The core of a three-phase transformer has three upright legs. Design the lower yoke, which closes the magnetic path between them. Sizes are from the centre leg's axis.

- The legs are 95 mm wide and 130 mm deep, with axes at 0 and 222 mm to each side. Their ends will be cut to match your joints.
- The windings work at 4.615 V a turn and 60 Hz. Keep the flux density below 1.5 T.
- The core is energised day and night, so losses in the steel and at the joints matter.
- Two clamps squeeze the yoke from front and rear. Their 12 mm bolts pass 288 mm to each side and must not pierce it.
- The core, about 215 kg, stands on three insulating pads, 40 mm wide, under the leg axes.
- Dry air up to 40 °C, plus the core's own heat.
- 600 a year.

Alternating flux would drive large eddy currents in solid steel, so the yoke is a stack of 416 coated sheets, each 0.3 mm thick. At 95 mm high, like the legs are wide, it has 416 × 0.3 × 95 = 11,860 mm² of iron. The flux density is 4.615 / (4.44 × 60 × 0.01186) = 1.46 T.

Grain-oriented steel loses least along its grain, which runs lengthwise here. The ends are therefore mitred at 45°, so that flux turns the corner with little travel across the grain. A 90° vee does the same for the centre leg. It is 47.5 mm deep and leaves half the yoke's height unbroken below it.

The sheets lie in 60 books of about seven, shifted lengthwise by −6, 0 and +6 mm in turn. Each book then bridges the joints of its neighbours. All sheets are sheared to one outline.

Each sheet is 539 mm long, and the shifts make the yoke 551 mm long overall. Even a shifted book ends 6.5 mm short of the clamp bolts.

The model, in build123d:

```python
"""Yoke. As the lower yoke: mitred at both ends, with a vee for the centre leg."""

from build123d import *

LEG_W = 95
STACK = 130
WINDOW_W = 127
BOOKS, LAP_STEPS = 60, (-6, 0, 6)  # step lap: books of about seven sheets are shifted lengthwise in turn, so that each bridges its neighbours' mitres
LEG_PITCH = LEG_W + WINDOW_W
CORE_W = 2 * LEG_PITCH + LEG_W


def make_stack(sheet):
    """Books of sheets, whose corners follow from the step of the lap."""
    book = STACK / BOOKS
    with BuildPart() as stack:
        for first, shift in enumerate(LAP_STEPS):
            with BuildSketch(*[Plane.XZ.offset(k * book - STACK / 2) for k in range(first, BOOKS, len(LAP_STEPS))]):
                Polygon(*sheet(shift), align=None)
        extrude(amount=book)
    return stack.part


half, end = LEG_W / 2, CORE_W / 2
corners = [(-end, -half), (end, -half), (end - LEG_W, half), (half, half), (0, 0), (-half, half), (LEG_W - end, half)]

result = make_stack(lambda shift: [(x + shift, z) for x, z in corners])
```
